Traverse beam of a linear robot, moulding hall, 300 a year. Datum (mm): top face's centre line, y from the free end. End plates 8 thick lie at y 0 and 4,225. A foot from y 3,350 to 3,950, top at z −200, holds everything; 282 kg travels from y 745 to 3,745.

On 6 mm welded strips on top: rails, M8 at x ±112, y 80 to 4,160 by 80; rack, M6 at x 31, y 232.5 to 3,982.5 by 125; stops, M12 at x −47 and −17, y 35, and x ±35 and ±65, y 4,190, plus M12 from inside at (−32, 99) and (±50, 4,126).

On side x −150: tray, M6 at z −141, y 442.5 to 922.5 and 1,147.5 to 1,627.5 by 240; cabinet, M6 at z −75 and −170, y 2,107.5, 2,417.5, 2,637.5, 2,947.5. Leads with plugs of up to 45 mm enter at z −107, y 1,912 and 2,260, each through a split frame on four M5, 119.5 to either side in y and 42 in z. An earth lead is screwed on with M5 at z −175, y 2,200. Lifting bars of 45 cross at z −82, y 475 and 3,705.

The foot's top and the side face set a section 200 high and 300 wide. I take S355 rectangular hollow section, sawn to 4,209 mm so that it fits between the end plates. A closed section also resists the twist of a load hanging to one side.

With a 6 mm wall, I is 3.94 x 10⁷ mm⁴. The 282 kg at y 745 acts 2,605 mm from the foot's edge: 18 MPa and 2.0 mm of sag, without the beam's own weight.

Six millimetres is thin for an M8 or M12 thread. The holes are therefore tapped through strip and wall together, 12 mm in all, and made in line after welding, when the strips no longer move. The screws from inside pass 13.5 mm clearance holes.

At each lead entry there are three 50 mm holes at 70 mm pitch, so the plugs stay on. The lifting bars get 50 mm holes through both walls.

The model, in CadQuery:

```python
"""Beam."""

from itertools import product as every

import cadquery as cq

SIDES = (-1, 1)
BEAM_L, BEAM_W, BEAM_H, BEAM_R, BEAM_TOP = 4225, 300, 200, 14, 310
BEAM_WALL = 6
END_T = 8
LIFT_HOLE_D, LIFT_HOLE_Y, LIFT_HOLE_Z = 50, (475, 3705), 228
STRIP_T = 6
STOP_X = -32
STOP_END = 15
ROOT_STOP_X = 50  # two stops at the root, this far to either side of the middle
STOP_ANCHOR = 84  # a screw from inside the beam holds the post down against the blow
TRAY_Y = 330
TRAY_L = 705
TRAY_WALL = 108
ENTRY_L, ENTRY_H, ENTRY_Y, ENTRY_Z = 255, 100, 1912, 203
PORT_D = 50
PORT_PITCH = 70
GUIDE_PITCH, GUIDE_SCREW, GUIDE_HEIGHT = 80, 8, 42
Z_RAIL_X, Z_RAIL_Y, Z_RAIL_L = 112, 40, 4160
RACK_HOLE = 13
RACK_PITCH = 125
Z_RACK_X, Z_RACK_Y, Z_RACK_L = 18, 170, 3875
CARRIAGE_T = 25
Z_SEAT_DEPTH = 8
BRACKET_T = 5
CHAIN_R = 150
CABINET_Y = (2075, 2980)
CABINET_ENTRY_Y = 2260
Z_RAIL_Z = BEAM_TOP + STRIP_T
CARRIAGE_Z = Z_RAIL_Z + GUIDE_HEIGHT - Z_SEAT_DEPTH
CARRIAGE_TOP = CARRIAGE_Z + CARRIAGE_T
BRACKET_TOP = CARRIAGE_TOP + BRACKET_T
TRAY_FLOOR = BRACKET_TOP - 2 * CHAIN_R
BEAM_SIDE = -BEAM_W / 2
CLEARANCE = {12: 13.5}


def about(middle, half):
    return middle - half, middle + half


# Holes in the top wall, as x and y
Z_RAIL_BOLTS = [
    (s * Z_RAIL_X, Z_RAIL_Y + y)
    for s in SIDES
    for y in range(GUIDE_PITCH // 2, Z_RAIL_L, GUIDE_PITCH)
]
Z_RACK_BOLTS = [
    (Z_RACK_X + RACK_HOLE, Z_RACK_Y + RACK_PITCH * (k + 0.5))
    for k in range(Z_RACK_L // RACK_PITCH)
]
# Each stop: x, y and the direction in which it points along the beam
STOPS = [(STOP_X, STOP_END, 1), *[(s * ROOT_STOP_X, BEAM_L - STOP_END, -1) for s in SIDES]]
STOP_BOLTS = [(x + dx, y + way * 20) for x, y, way in STOPS for dx in about(0, 15)]
ANCHOR_BOLTS = [(x, y + way * STOP_ANCHOR) for x, y, way in STOPS]

# Holes in the side wall, as y and height above the floor
TRAY_BOLTS = [
    (TRAY_Y + k * TRAY_L + y, TRAY_FLOOR + TRAY_WALL - 19)
    for k in range(2)
    for y in about(TRAY_L / 2, 240) + (TRAY_L / 2,)
]
ENTRIES = (ENTRY_Y, CABINET_ENTRY_Y)
PORTS = [(entry + k * PORT_PITCH, ENTRY_Z) for entry in ENTRIES for k in (1, 0, -1)]
ENTRY_BOLTS = [
    p
    for entry in ENTRIES
    for p in every(about(entry, ENTRY_L / 2 - 8), about(ENTRY_Z, ENTRY_H / 2 - 8))
]
CABINET_BOLTS = list(
    every(about(sum(CABINET_Y) / 2, 420) + about(sum(CABINET_Y) / 2, 110), (140, 235))
)
BEAM_EARTH = [(2200, 135)]


def bar(w, h, r):
    """A rounded bar over the length of the beam."""
    return (
        cq.Workplane("XZ", origin=(0, END_T, -BEAM_H / 2))
        .rect(w, h)
        .extrude(-(BEAM_L - 2 * END_T))
        .edges("|Y")
        .fillet(r)
    )


top = cq.Workplane("XY")
side = cq.Workplane("YZ", origin=(BEAM_SIDE, 0, -BEAM_TOP))

beam = bar(BEAM_W, BEAM_H, BEAM_R).cut(
    bar(BEAM_W - 2 * BEAM_WALL, BEAM_H - 2 * BEAM_WALL, BEAM_R - BEAM_WALL)
)

# The lifting holes go through both sides
beam = (
    beam.copyWorkplane(side)
    .pushPoints([(y, LIFT_HOLE_Z) for y in LIFT_HOLE_Y])
    .circle(LIFT_HOLE_D / 2)
    .cutBlind(BEAM_W)
)

for d, places in (
    (GUIDE_SCREW, Z_RAIL_BOLTS),
    (6, Z_RACK_BOLTS),
    (12, STOP_BOLTS),
    (CLEARANCE[12], ANCHOR_BOLTS),
):
    beam = beam.copyWorkplane(top).pushPoints(places).circle(d / 2).cutBlind(-BEAM_WALL)

for d, places in (
    (6, TRAY_BOLTS + CABINET_BOLTS),
    (5, ENTRY_BOLTS + BEAM_EARTH),
    (PORT_D, PORTS),
):
    beam = beam.copyWorkplane(side).pushPoints(places).circle(d / 2).cutBlind(BEAM_WALL)

result = beam
```
